- Clamping screw of a quick-closing vise: it slides freely, then a half nut closes on it and it feeds.
- All lengths from the tip.
- Tip: enters a 16 mm bore and pushes on a hard flat pad. The jaw's back reaches to 12 mm. A 5 mm ball, centred 4.8 mm back and 9 mm off the axis, must pull the jaw open with 0.5 mm play.
- Half nut: 7/8-4 stub Acme, right hand, 36 mm long; works anywhere from 28 to 235 mm.
- Guides: two plain 22.5 mm bores. With the vise shut, the front one ends at 255 mm.
- Nut carrier: a sleeve between the guides, with a 22.4 mm bore, rides on the screw. Its leaf spring rubs on the thread's crests, so that turning the screw swings the half nut in and out.
- Handle: an 11.5 mm bar slides across the screw, with 19 mm balls and room for fingers in front of the housing.
- Load: 5 kN thrust, 17 N m by hand.
- Grease, some chips; 3,000 a year.

Thrust is modest: 5 kN is 20 MPa on the thread's 17.9 mm core and 44 MPa on the 12 mm neck in the tip. Wear and free sliding matter more. The screw is C45, turned from bright bar and threaded, and only the crown is hardened.

The thread runs to 254 mm, past the nut's last position. Its crests keep the full 22.2 mm, so they also slide in the guide bores, and are chamfered 0.3 mm to help the nut's teeth drop in.

The tip is 15.8 mm in diameter and 13 mm long, so the shoulder stays clear of the jaw's back. A 60 mm crown keeps contact near the axis, where friction costs little torque. The ball runs in a round groove of 3 mm radius with a 12 mm neck, which gives it 0.5 mm play.

The 12 mm cross hole is at 315 mm, 60 mm in front of the housing with the vise shut. The whole screw is 335.5 mm long.

The part in CadQuery (millimetres):

```python
"""Lead screw. Along z from the tip, which is crowned so that it turns lightly under load."""

from math import asin, radians, sin, sqrt, tan
import cadquery as cq

SCREW_D = 22.225
PITCH = 6.35
FLANK = 14.5
ROOT_D = 17.9
GROOVE_W = 2.6
CREST_CHAMFER = 0.3
TURNS = 40
SCREW_L = 335.5
HANDLE_AT = 315
THREAD_CHAMFER = 2.5
END_CHAMFER = 1
EDGE_BREAK = 0.5
TIP_D = 15.8
TIP_L = 13
TIP_CROWN_R = 60
BALL_AT = 4.8
NECK_D = 12
NECK_R = 3
BAR_HOLE_D = 12


def groove_width(width, depth):
    return width + 2 * depth * tan(radians(FLANK))


def thread_turn(*steps):
    """One turn of a groove, from its (diameter, width) at the bottom and at each step up its flanks."""
    flank = [(d / 2, width / 2) for d, width in steps]
    return (
        cq.Workplane("XZ")
        .polyline([(r, -z) for r, z in flank] + flank[::-1])
        .close()
        .sweep(cq.Wire.makeHelix(PITCH, PITCH, SCREW_D / 2), isFrenet=True)
    )


def crown(r):
    """Height of the crowned tip at radius r."""
    return TIP_CROWN_R - sqrt(TIP_CROWN_R**2 - r**2)


mouth = groove_width(GROOVE_W, (SCREW_D - ROOT_D) / 2 - CREST_CHAMFER)
turn = thread_turn((ROOT_D, GROOVE_W), (SCREW_D - 2 * CREST_CHAMFER, mouth), (SCREW_D + 2 * CREST_CHAMFER, mouth + 4 * CREST_CHAMFER))

# the edge break is measured along the crown
crown_r = TIP_CROWN_R * sin(asin(TIP_D / 2 / TIP_CROWN_R) - EDGE_BREAK / TIP_CROWN_R)
neck_h = sqrt(NECK_R**2 - (NECK_D / 2 + NECK_R - TIP_D / 2) ** 2)

screw = (
    cq.Workplane("XZ")
    .moveTo(0, 0)
    .threePointArc((crown_r / 2, crown(crown_r / 2)), (crown_r, crown(crown_r)))
    .lineTo(TIP_D / 2, crown(TIP_D / 2) + EDGE_BREAK)
    .lineTo(TIP_D / 2, BALL_AT - neck_h)
    .threePointArc((NECK_D / 2, BALL_AT), (TIP_D / 2, BALL_AT + neck_h))
    .lineTo(TIP_D / 2, TIP_L)
    .lineTo(SCREW_D / 2 - THREAD_CHAMFER, TIP_L)
    .lineTo(SCREW_D / 2, TIP_L + THREAD_CHAMFER)
    .lineTo(SCREW_D / 2, SCREW_L - END_CHAMFER)
    .lineTo(SCREW_D / 2 - END_CHAMFER, SCREW_L)
    .lineTo(0, SCREW_L)
    .close()
    .revolve(360, (0, 0, 0), (0, 1, 0))
)
for k in range(1, TURNS):
    screw = screw.cut(turn.translate((0, 0, k * PITCH)))

bar_hole = (
    cq.Workplane("YZ", origin=(0, 0, HANDLE_AT))
    .circle(BAR_HOLE_D / 2)
    .extrude(SCREW_D, both=True)
)

result = screw.cut(bar_hole)
```
